A drone's right wing dips under its propeller in a half-round channel. Design the outboard half. Datum: where the propeller's axis crosses the wing tube's; mm.

- The propeller is 345 across and turns 58 aft of the tube. Keep at least 7 clear.
- The inboard half butts straight below the propeller's axis, its datum line 189 down. Its three pegs, 6 long, are 29.7, 35.4 and 17 across. They lie 97 and 37 ahead of the tube and 40 behind it, on the section's mean line.
- The outer wing butts 224 outboard, at tube height.
- Both neighbours have a 220 chord, 20 % thick, with the leading edge 123 ahead of the tube. The section is NACA 4420, 3 degrees nose up, with its leading edge 3 above the datum line and a trailing edge 1.2 thick.
- The 22 mm tube runs through to the outer wing. An upright 3 mm pin enters it from below at 216.
- The outer wing's 12 mm spar enters by 11, 69 ahead of the tube and 4.5 above it. It sets the wing's angle with up to 42 N, and must be free fore and aft.
- 12 a year.

The section sweeps 84.5 degrees round the propeller's axis. A 20 mm radius then turns it outward to the seam. At the blades this leaves about 9.5 mm. I sinter this hollow, curved shape in PA12, since no mould is worth making for twelve a year.

The skin is 0.8 mm. A rib 48 degrees up the sweep supports it, and a closing rib stands at each end, 1.4 mm thick at the outer wing. The lower one has holes of 30, 36 and 18 mm for the pegs. The foremost peg fits closest and locates the half; the others have more play.

The tube is bonded in a 22.3 mm socket over 46 to 58 mm, and a 3.2 mm hole takes the pin that sets the angle. The spar's end enters a slot 12.2 mm high and 12.8 mm long. It is close in height, where it carries the 42 N, and loose fore and aft, so it doesn't fight the tube.

CAD program (CadQuery, mm):

```python
"""Right outer wing channel.

The origin lies on the tube's axis at the aircraft's centre line, 365 mm inboard of the propeller's axis; -x points outboard, -y ahead and +z up.
"""

import math
import cadquery as cq

CHORD, THICKNESS, LEAD_Y, LEAD_Z, INCIDENCE = 220, 0.2, -123, 3, 3  # a four-digit NACA section, placed about the tilt axis
CAMBER, CAMBER_AT, TRAILING_EDGE = 0.04, 0.4, 1.2
HOLLOW = (0.004, 0.985)  # from, to, in shares of the chord
WINDOWS = (0.12, 0.39, 0.74)  # lightening holes of the ribs, in shares of the chord
MOTOR_X = 365
RADIUS = 189
OUTER_BEND = 20
SEAM_X = 589
TUBE_D = 22
PIN_X = 581  # the pin that clocks the channel to the tube, from below
SKIN, NOSE_WALL, RIB, END_RIB, BOND_GAP = 0.8, 1.1, 0.8, 1.4, 0.15
SLIP_GAP = 0.1
LEAD_IN = 0.5
PIN_D = 3
WINDOW_RIM, MID_WINDOW = 3.5, 0.57
DRIVE_PIN_L = 24
KINK_X = 865
DIHEDRAL = 7.8
CHANNEL_RIB = 48
SPAR_D = 12
SPAR_Y = -69
SPAR_Z = 4.5 * math.cos(math.radians(DIHEDRAL))
SPAR_SLOT = 0.8


def foil_point(share, side, wall=0):
    """A point (y, z) of the upper (side 1) or lower (-1) surface or of the mean line (0), or wall inside it."""
    half = 5 * THICKNESS * CHORD * (0.2969 * share**0.5 - 0.126 * share - 0.3516 * share**2 + 0.2843 * share**3 - 0.1036 * share**4) + share * TRAILING_EDGE / 2
    camber = CAMBER * CHORD * (1 - ((share - CAMBER_AT) / (CAMBER_AT if share < CAMBER_AT else 1 - CAMBER_AT)) ** 2)
    y = LEAD_Y + share * CHORD
    z = LEAD_Z + camber + side * half - share * CHORD * math.tan(math.radians(INCIDENCE))
    if not wall:
        return y, z
    next_y, next_z = foil_point(share + 0.0001, side)
    dy, dz = next_y - y, next_z - z
    size = side * wall / math.hypot(dy, dz)
    return y + dz * size, z - dy * size


def foil_section(plane):
    points = [foil_point((k / 14) ** 2, math.copysign(1, k)) for k in range(-14, 15)]
    return plane.spline(points, parameters=range(len(points))).close()


def cell_section(plane):
    """The hollow of the section, with a round nose."""
    start, end = math.sqrt(HOLLOW[0] + SKIN / 2 / CHORD), math.sqrt(HOLLOW[1] - SKIN / 2 / CHORD)
    upper, lower = ([foil_point((start + (end - start) * k / 12) ** 2, side, SKIN) for k in range(13)] for side in (1, -1))
    return (
        plane.spline(upper, parameters=range(13))
        .lineTo(*lower[-1])
        .spline(lower[::-1], parameters=range(13))
        .threePointArc(foil_point(NOSE_WALL / CHORD, 0), upper[0])
        .close()
    )


def channel_half(section):
    """Trough, horn and stub, from the channel's bottom to its seam."""
    turn = math.acos(OUTER_BEND / (RADIUS + OUTER_BEND))
    crest = MOTOR_X + (RADIUS + OUTER_BEND) * math.sin(turn)
    turn = math.degrees(turn)
    trough = section(cq.Workplane("YZ", origin=(MOTOR_X, 0, -RADIUS))).revolve(turn, (0, RADIUS), (-1, RADIUS))
    horn = section(cq.Workplane("YZ", origin=(crest, 0, 0))).revolve(turn, (0, -OUTER_BEND), (-1, -OUTER_BEND))
    stub = section(section(cq.Workplane("YZ", origin=(crest, 0, 0))).workplane(offset=SEAM_X - crest)).loft()
    return trough.union(horn, glue=True).union(stub, glue=True)


def at_rib(body):
    """Moves a body from the origin to the rib in the channel's side."""
    return body.translate((0, 0, -RADIUS)).rotate((0, 0, 0), (0, 1, 0), -CHANNEL_RIB).translate((MOTOR_X, 0, 0))


def rib(thickness):
    return cq.Workplane("XY").box(thickness, 400, 130)


def windows(shares):
    """Cutters for a rib's lightening holes, about the y-z plane."""
    holes = cq.Workplane("YZ", origin=(-2, 0, 0))
    for share in shares:
        depth = foil_point(share, 1)[1] - foil_point(share, -1)[1]
        holes = holes.moveTo(*foil_point(share, 0)).circle(round(depth - 2 * WINDOW_RIM) / 2)
    return holes.extrude(4)


def lead_in(y, z, diameter, size=LEAD_IN):
    """Chamfers the mouth, at the seam, of a bore that runs on toward -x."""
    return cq.Workplane(obj=cq.Solid.makeCone(
        diameter / 2 + size + 0.2, diameter / 2 - 0.2, size + 0.4,
        cq.Vector(SEAM_X + 0.2, y, z), cq.Vector(-1, 0, 0)))


# The cross tube's socket, on a keel
socket_x = MOTOR_X + RADIUS * 0.7
socket_l = SEAM_X + 1 - socket_x
socket = cq.Workplane("YZ", origin=(socket_x, 0, 0)).circle(TUBE_D / 2 + BOND_GAP + 1).extrude(socket_l)
keel = cq.Workplane("YZ", origin=(socket_x, 0, 0)).center(0, -TUBE_D / 2).rect(TUBE_D * 0.6, TUBE_D * 0.5).extrude(socket_l)

# The boss that takes the spar's end
boss = (
    cq.Workplane("YZ", origin=(SEAM_X - DRIVE_PIN_L / 2 - 1.5, SPAR_Y, SPAR_Z))
    .circle((SPAR_D + 3.4) / 2)
    .extrude(DRIVE_PIN_L + 3)
)

# The hollow leaves the ribs, the socket and the boss standing
hollow = (
    channel_half(cell_section)
    .cut(at_rib(rib(RIB)))
    .cut(rib(RIB * 2).translate((MOTOR_X, 0, -RADIUS)))
    .cut(rib(2 * END_RIB).translate((SEAM_X, 0, 0)))
    .cut(socket)
    .cut(keel)
    .cut(boss)
)

tube_bore = cq.Workplane("YZ").circle(TUBE_D / 2 + BOND_GAP).extrude(KINK_X)
spar_slot = (
    cq.Workplane("YZ", origin=(SEAM_X, SPAR_Y, SPAR_Z))
    .slot2D(SPAR_D + SPAR_SLOT, SPAR_D + 2 * SLIP_GAP)  # it sets the panel's incidence and nothing else
    .extrude(-DRIVE_PIN_L / 2 - 0.5)
)
pin_hole = cq.Workplane("XY", origin=(PIN_X, 0, 0)).circle(PIN_D / 2 + SLIP_GAP).extrude(-TUBE_D)

left = (
    channel_half(foil_section)
    .cut(hollow)
    .cut(tube_bore)
    .cut(windows(WINDOWS[::2]).translate((SEAM_X, 0, 0)))
    .cut(lead_in(0, 0, TUBE_D + 2 * BOND_GAP))
    .cut(spar_slot)
    .cut(lead_in(SPAR_Y, SPAR_Z, SPAR_D + 2 * BOND_GAP, 0.8))
    .cut(pin_hole)
    .cut(at_rib(windows((*WINDOWS, MID_WINDOW))))
    .cut(windows(WINDOWS).translate((MOTOR_X, 0, -RADIUS)))
)

result = left.mirror("YZ")
```
